Torque of up to 1.2 N·m enters a peristaltic pump's rotor through its rear flange, which also carries the rear ends of eight roller axles. It lies between an 11 mm shaft collar and the rotor's 25 mm core, 2.5 mm further forward; measured from the shaft's axis, a 2 × 14 mm cross pin sits in the 8 mm shaft 1.25 mm ahead of the collar, the core has two 3 mm dowels and two M3 threads on a 9.5 mm radius, the dowels at 40° and 220° and the threads at 110° and 290° from one axle, counterclockwise as seen from behind, and the axles' 2 mm ends stand on an 18.5 mm radius with 10 mm rollers. The pump's track comes within 25 mm of the axis, a fixed wall stands 1 mm behind the collar's front face, and one roller can take 254 N. The tube must stay on the rollers, and 300 flanges are needed a year.

This disc closes the roller cage and drives it, and it comes off so that the rollers can be taken out. It is turned from 6061-T6, drilled and slotted, then anodised.

At 49 mm across it stands 1 mm over the rollers, holding the tube on, and clears the track by 0.5 mm. The inner rim is bevelled 0.8 mm on the tube's side.

The shaft's pin lies in a 2.04 mm slot through the disc. At 2.5 mm thick the disc hides the 2 mm pin with 0.25 mm on each side, so collar and core can both seat flat. Each end of the pin pushes with 1,200 / (2 × 5.55) = 108 N on 2.9 × 2 mm, or 19 MPa.

Two 3.02 mm holes slip over the core's dowels, which carry the torque onward and bring the eight axle holes in line with those in front. The M3 screws are countersunk, because only 1 mm is free behind the disc.

The part in build123d (millimetres):

```python
"""Rotor flange. The rear flange, along z from its inner face. The shaft's pin drives it by the slot."""

from build123d import *

ROLLERS = 8
PITCH_R = 18.5
ROTOR_D = 49
FLANGE_T = 2.5
RIM_BEVEL = 0.8
CORE_HOLE_R = 9.5
MAIN_BEARING = (8, 12.5, 22, 7)
AXLE_HOLE = 2
SLIP = 0.02
SMALL_PIN_D = 3
DRIVE_PIN_D = 2
DRIVE_PIN_L = 14
SHAFT_D = MAIN_BEARING[0]
AXLE_HOLES = [tuple(p.position)[:2] for p in PolarLocations(PITCH_R, ROLLERS)]
CORE_PINS, CORE_SCREWS = ([tuple(p.position)[:2] for p in PolarLocations(CORE_HOLE_R, 2, angle)] for angle in (40, 110))
SUNK_HEAD_D = {3: 6.72, 4: 8.96}
RIGHT = (1, 0, 0)
DOWN = (0, 0, -1)
UP = (0, 0, 1)
ON_BASE = (Align.CENTER, Align.CENTER, Align.MIN)


def at(x, y, z, way=UP):
    """A place whose z points the given way."""
    return Location(Plane((x, y, z), x_dir=UP if way[2] == 0 else RIGHT, z_dir=way))


def drill(places, d, depth):
    with Locations(*places):
        Cylinder(d / 2, depth, align=ON_BASE, mode=Mode.SUBTRACT)


def countersink(places, d):
    """For an ISO 10642 screw; each place points into the metal."""
    with Locations(*places):
        Cone(SUNK_HEAD_D[d] / 2, d / 2, (SUNK_HEAD_D[d] - d) / 2, align=ON_BASE, mode=Mode.SUBTRACT)


with BuildPart() as flange:
    Cylinder(ROTOR_D / 2, FLANGE_T, align=ON_BASE)
    chamfer(flange.edges().sort_by(Axis.Z)[0], RIM_BEVEL)
    with BuildSketch():
        Circle(SHAFT_D / 2 + 0.1)
        SlotCenterToCenter(DRIVE_PIN_L, DRIVE_PIN_D + 0.04)
    extrude(amount=FLANGE_T, mode=Mode.SUBTRACT)
    drill(AXLE_HOLES, AXLE_HOLE, FLANGE_T)
    drill(CORE_PINS, SMALL_PIN_D + SLIP, FLANGE_T)
    drill(CORE_SCREWS, 3.4, FLANGE_T)
    countersink([at(x, y, FLANGE_T, DOWN) for x, y in CORE_SCREWS], 3)

result = flange.part
```
